We need the side plate that carries the jaw pivots of a small gripper; two face each other, 16 mm apart, 1,200 a year. Take x = 0 at the plate's rear end, 0.1 mm in front of the cylinder body's shoulder so that the dowels alone locate it, with the plate running toward −x, y = 0 on the rod axis, and z = 0 on the inner face. The outer face is flush with the body at z = 9.

- Body: M4 threads at (−4, ±17) and tight 3 mm dowels at (−2.5, ±22.5).
- Jaws: 5 mm pivot pins at (−20.5, ±20), turning 90°, each pushing outward with 616 N.
- Crosshead: 27.92 mm wide and 8 long, standing 1.4 mm into the plate. It slides between x = −6.5 and −34.2 and must be guided sideways.
- Stop bridge: 12 mm wide, lying on the front end at x = −36. One M4 screw at y = 0, z = 4.8 pulls forward with 200 N.

The air is dusty and oily.

The plate guides, locates and carries bearings, so what matters is how its features lie to each other. Guide way, bush seats and dowel holes are cut in one holding, from aluminium 6061-T6, then hard anodised for the sliding crosshead.

The way is 28 mm wide and 1.5 deep: 0.04 mm of play a side and 0.1 over the crosshead.

Seats of 7 mm take sintered bronze bushes 8 mm long. They see 616 / (5 × 8) = 15 MPa.

The plate ends at x = −34.5; only a 12 mm wide pad reaches the bridge at −36, with an M4 thread 9.5 mm deep.

The rear screws stand 4 mm from the edge. A counterbore of 8 mm would break out there, so it is 7.4 mm over a close 4.3 mm hole. The dowels slip in 3.04 mm holes, so the plate comes off the body.

The model, in build123d:

```python
"""Cheek plate. Its inner face lies on z = 0."""

from build123d import *

EDGE = 0.3  # broken edges and lead-ins
PITCH = {3: 0.5, 4: 0.7, 5: 0.8, 8: 1.25}  # ISO 261 coarse
BODY_W = 50
BODY_H = 34
NOSE_H = 16
PLATE_L, PLATE_CORNER = 34.5, 1
PLATE_T = (BODY_H - NOSE_H) / 2
PAD_L = 1.5
WAY_W, WAY_DEPTH = 28, 1.5  # guide for the crosshead
PLATE_SCREW_X, PLATE_SCREW_Y = -4, 17
DOWEL_X = -2.5
DOWEL_Y = 22.5
DOWEL_SLIP = 3.04
M4_CLOSE = 4.3
M4_HEAD_BORE, M4_HEAD_DEPTH = 7.4, 4.1  # over a fine hole, so the head has more room than the shank
PIVOT_X = -20.5
PIVOT_Y = 20
PIVOT_BUSH_D = 7
BRIDGE_W = 12
BRIDGE_SCREW_Z = 12.8
BRIDGE_X = -PLATE_L - PAD_L
BRIDGE_THREAD_L, BRIDGE_HOLE_L = 9.5, 11.5
SIDES = (1, -1)  # far, near


def mirrored(x, y):
    return [(x, s * y) for s in SIDES]


def facing(origin, normal):
    """A place on a face, its z pointing out of the metal."""
    return Plane(origin, z_dir=normal).location


def lead_in_hole(d, depth, lead=EDGE):
    CounterSinkHole(d / 2, d / 2 + lead, depth, 90)


def tapped_hole(d, thread_l, hole_l):
    Hole(d / 2, thread_l)
    Hole((d - PITCH[d]) / 2, hole_l)


side = BODY_W / 2
half = [(0, side), (PLATE_CORNER - PLATE_L, side), (-PLATE_L, side - PLATE_CORNER), (-PLATE_L, BRIDGE_W / 2), (BRIDGE_X, BRIDGE_W / 2)]
with BuildPart() as plate:
    with BuildSketch():
        Polygon(*half, *[(x, -y) for x, y in reversed(half)], align=None)
    extrude(amount=PLATE_T)
    with BuildSketch(Plane.YZ):  # guide way and long edges
        Rectangle(WAY_W, 2 * WAY_DEPTH)
        with Locations(*[(s * y, z) for s in SIDES for y, z in ((side, 0), (side, PLATE_T), (WAY_W / 2, 0))]):
            RegularPolygon(EDGE, 4)
    extrude(amount=BRIDGE_X, mode=Mode.SUBTRACT)
    with Locations(*[(x, y, PLATE_T) for x, y in mirrored(PLATE_SCREW_X, PLATE_SCREW_Y)]):
        CounterBoreHole(M4_CLOSE / 2, M4_HEAD_BORE / 2, M4_HEAD_DEPTH)
    for z, way in ((0, -1), (PLATE_T, 1)):
        with Locations(*[facing((x, y, z), (0, 0, way)) for x, y in mirrored(PIVOT_X, PIVOT_Y)]):
            lead_in_hole(PIVOT_BUSH_D, PLATE_T)
    with Locations(*[facing((x, y, 0), (0, 0, -1)) for x, y in mirrored(DOWEL_X, DOWEL_Y)]):
        lead_in_hole(DOWEL_SLIP, PLATE_T)
    with Locations(facing((BRIDGE_X, 0, BRIDGE_SCREW_Z - NOSE_H / 2), (-1, 0, 0))):
        tapped_hole(4, BRIDGE_THREAD_L, BRIDGE_HOLE_L)

result = plate.part
```
